An 8 mm wing of a towed underwater vehicle lies with its convex underside, of 688 mm radius, 0.4 mm clear of the edge of an upright strut 20 mm thick, and needs a foot on each side of the strut to join the two. About the wing's centre of curvature, the strut has ten 6.6 mm holes on a 715 mm radius, every 3 degrees from -13.5 to +13.5 degrees from mid-chord; the wing has five holes for M6 on each side, 35 mm from the strut's middle plane, every 6 degrees from -12 to +12, and covers 34 degrees in all. If one half of the wing loses its lift, a foot can be pressed down with 5.1 kN or pulled up with 3.8 kN; the water flows past at 8 knots, so the wing's screws should not stand out below. Ten a year, in sea water.

The joint is a long right angle on a curve, so a stock 6061-T6 angle of 40 x 40 x 6 mm is rolled with its upright leg outward until the other leg lies on the wing's 688 mm radius. Milling the curve from solid would waste most of a block.

The foot covers 32 degrees, 1 degree less than the wing at each end, and takes in all the bolts. The worst load, 5.1 kN at the wing screws, acts 19 mm from the upright leg's inner face. Over the 384 mm length that makes 97 Nm, or 42 MPa in the 6 mm leg.

The five holes for the wing's screws are countersunk from below. An M6 head is 3.7 mm deep and lies flush in the 6 mm leg, out of the flow. The ten strut holes are plain, 27 mm from the wing's face. Both rows are drilled in a jig after rolling, because rolling would shift them.

CAD program (build123d, mm):

```python
"""Upper foot.

The origin is in the strut's middle plane, on the wing's hollow upper face at mid-chord. Z points up, and the centre of curvature is at z = 680.
"""

import math
from build123d import *

EDGE = 0.5  # the countersinks start this far outside the curved leg
CLEAR = {3: 3.4, 4: 4.5, 6: 6.6, 8: 9, 10: 11, 12: 13}  # clearance holes
SUNK_HEAD = {3: (6.72, 2), 6: (13.44, 4)}  # ISO 10642: head, key
WING_T = 8
WING_R = 680
STRUT_T = 20
FOOT_LEG, FOOT_T, FOOT_ARC = 40, 6, 32
FOOT_BOLT, FOOT_ROW = (6, 45), 27  # M6 x 45 bolts through the strut, and their row's distance from the wing's face
FOOT_BOLT_ANGLES = [3 * (k - 4.5) for k in range(10)]
WING_SCREW, WING_SCREW_X = (6, 25), 35
WING_SCREW_ANGLES = [6 * (k - 2) for k in range(5)]


def rounded_outline(corners):
    """A flat outline. A third number on a corner rounds it."""
    with BuildSketch() as flat:
        Polygon(*[c[:2] for c in corners], align=None)
        for c in corners:
            if len(c) > 2:
                fillet(flat.vertices().sort_by_distance((*c[:2], 0))[0], c[2])
    return flat.sketch


def round_wing(angle, radius=WING_R, x=0):
    """A place on a wing or foot, with z toward the hollow side."""
    return Pos(x, 0, WING_R) * Rot(angle, 0, 0) * Pos(0, 0, -radius)


UPPER_ROW_R = WING_R + WING_T + FOOT_ROW


def rolled(section, arc):
    """A section in the plane y = 0, carried round the wing's camber to both sides."""
    centre = Axis((0, 0, WING_R), (1, 0, 0))
    with BuildPart() as part:
        revolve((Plane.XZ * rounded_outline(section)).rotate(centre, -arc / 2), centre, arc)
    return part.part


SINK_D = SUNK_HEAD[WING_SCREW[0]][0]


def angle_section(leg, wall):
    return [(0, 0), (leg, 0), (leg, wall), (wall, wall), (wall, leg), (0, leg)]


UPPER_FOOT_SECTION = [(STRUT_T / 2 + x, -WING_T - z) for x, z in reversed(angle_section(FOOT_LEG, FOOT_T))]


def foot_bolt_places(radius, x):
    return [round_wing(a, radius, x) * Rot(0, math.copysign(90, x), 0) for a in FOOT_BOLT_ANGLES]


with BuildPart() as foot:
    add(rolled(UPPER_FOOT_SECTION, FOOT_ARC))
    with Locations(*foot_bolt_places(UPPER_ROW_R, STRUT_T / 2 + FOOT_T)):
        Hole(CLEAR[FOOT_BOLT[0]] / 2, FOOT_T)
    with Locations(*[round_wing(a, WING_R + WING_T + FOOT_T + EDGE, WING_SCREW_X) * Rot(180, 0, 90) for a in WING_SCREW_ANGLES]):
        CounterSinkHole(CLEAR[WING_SCREW[0]] / 2, SINK_D / 2 + EDGE, 2 * FOOT_T, 90)

result = foot.part
```
